Needed, 20,000 a year: the coupling between a small robot's neck spindle and the gear round it. It drives the head normally and slips when someone twists it by hand. Heights are from the coupling's underside.
- Spindle: 19.96 mm, with two flats 18.4 apart that end at 5.8, above which it is round; the coupling turns with it.
- Underneath, the gear's thrust ring, 21 to 24.2 mm in diameter.
- On top, at 6.2, a bearing's inner ring, 20 to 22.4 mm; nothing may touch the bearing further out.
- Round it, up to 5.2, the gear's drum of 17.6 mm radius with twelve V notches, 120 degrees wide, which seat a 3 mm round nose at 16.7 radius.
- A spring washer clamps the stack with 40 N, and its friction already holds 0.13 N m.
- Together they must not move below 0.18 N m and should let go at about 0.28, time after time, without grease.

With 40 N on the stack, friction gives 0.13 N m, so the notches have to add 0.05 before anything moves and 0.15 at release. Acetal does this in one moulding: it springs well and slides dry.

Two spokes each carry a pair of curved arms, 1.5 mm thick and 4.5 high, that reach 60 degrees both ways and end in round noses. The noses are moulded up to 0.3 mm further out than the notches let them sit. To leave a notch they bend in by 0.9 mm in all. At about 3.1 N/mm that is 2.8 N each, and 4 × 2.8 × 0.78 × 0.017 = 0.15 N m, where 0.78 stands for the 30 degree ramp with friction. The strain at an arm's root is then about 0.9 %, which acetal takes repeatedly.

Acetal that stands bent slackens, though. Within months the noses rest in their notches with about half the force, which adds 0.025 N m instead of 0.05, and with 40 N the head would move from 0.155: 0.025 too early. So the spring washer's designer is asked for a clamping force of 48 N instead of 40. Friction then gives 0.156, and the slackened clutch holds 0.18 and lets go at 0.28; a new one holds 0.21 and lets go at 0.30.

The bore has two flats for the spindle. The sleeve steps down to 22.4 mm for its last 0.5 mm, so it presses on the bearing's inner ring only. To make sure that it gets there, the bore's flats end at 5.4, where a round relief starts, 0.4 mm short of the end of the spindle's flats. If both ended at 5.8, a bearing that sits a tenth higher on the spindle would be enough to stop the coupling on the spindle's round part and leave the inner ring loose.

The model, in build123d:

```python
"""Clutch hub. Two pairs of curved arms, one of each pair leading, press their noses into the gear's notches.
With the wave washer's friction of 0.156 N m, at 48 N, nothing moves under 0.18 N m, and the clutch lets go at 0.28, or at 0.30 when new."""

import math
from build123d import *

DRAFT = 1
BEARING, BEARING_Z = (20, 27, 4), (51, 68)  # ball bearing 6704
SPINDLE_FLATS = 18.4
GEAR_Z = 43
GEAR_WEB = 1.8
DETENT_R = 16.7
DETENT_D = 3
DETENT_PRELOAD = 0.3
ARM_R, ARM_T, ARM_SPAN, ARM_H = 16, 1.5, 60, 4.5


def polar(r, angle):
    return r * math.cos(math.radians(angle)), r * math.sin(math.radians(angle))


def taper(depth, angle=DRAFT):
    return abs(depth) * math.tan(math.radians(angle))


SEAT_R, SLEEVE_R, RACE_R = BEARING[0] / 2, BEARING[0] / 2 + 2.1, BEARING[0] / 2 + 1.2


def peg(at, tip, root, d, draft=0.7):
    """A drafted pin along z, d across at its tip."""
    return Solid.make_cone(d / 2, d / 2 + taper(root - tip, draft), abs(root - tip), Plane((*at, tip), z_dir=(0, 0, root - tip)))


def rib(a, b, tip, root, thick=1.2, draft=0.7):
    """A drafted wall along z from a to b, of that thickness at its tip."""
    along, middle = Vector(*b) - Vector(*a), (Vector(*a) + Vector(*b)) / 2
    ends = [(tip, 0), (root, 2 * taper(root - tip, draft))]
    return Solid.make_loft([Wire.make_rect(along.length + more, thick + more, Plane((middle.X, middle.Y, z), x_dir=along, z_dir=(0, 0, 1))) for z, more in ends], ruled=True)


def arc_wall(r, start, end, tip, root, thick):
    """A drafted wall along z that follows a circle from one angle to another."""
    half, more = thick / 2, taper(root - tip, 0.7)
    section = Face(Wire.make_polygon([(r - half, 0, tip), (r + half, 0, tip), (r + half + more, 0, root), (r - half - more, 0, root)]))
    return Solid.revolve(section, abs(end - start), Axis.Z).rotate(Axis.Z, min(start, end))


def turned(*points):
    """A solid of revolution about z through (r, z) points."""
    return Solid.revolve(Face(Wire.make_polygon([(r, 0, z) for r, z in points])), 360, Axis.Z)


top = BEARING_Z[0] - GEAR_Z - GEAR_WEB
with BuildPart() as hub:
    add(turned((0, 0), (SLEEVE_R + 0.1, 0), (SLEEVE_R, top - 0.5), (RACE_R + 0.02, top - 0.5), (RACE_R, top), (0, top)))
    for spoke in (0, 180):
        add([rib(polar(SEAT_R + 1, spoke), polar(ARM_R, spoke), ARM_H, 0, 2.6), arc_wall(ARM_R, spoke - ARM_SPAN, spoke + ARM_SPAN, ARM_H, 0, ARM_T)])
        add([peg(polar(DETENT_R + DETENT_PRELOAD, spoke + s * ARM_SPAN), ARM_H, 0, DETENT_D - 0.1) for s in (-1, 1)])
    with BuildSketch():
        Circle(SEAT_R + 0.06)
        Rectangle(SPINDLE_FLATS + 0.2, 3 * SEAT_R, mode=Mode.INTERSECT)
    extrude(amount=top, taper=-0.6, mode=Mode.SUBTRACT)
    add(peg((0, 0), top - 0.8, top, 2 * SEAT_R + 0.3, 15), mode=Mode.SUBTRACT)  # ends the flats 0.4 short of the spindle's, so that the hub reaches the bearing

result = hub.part
```
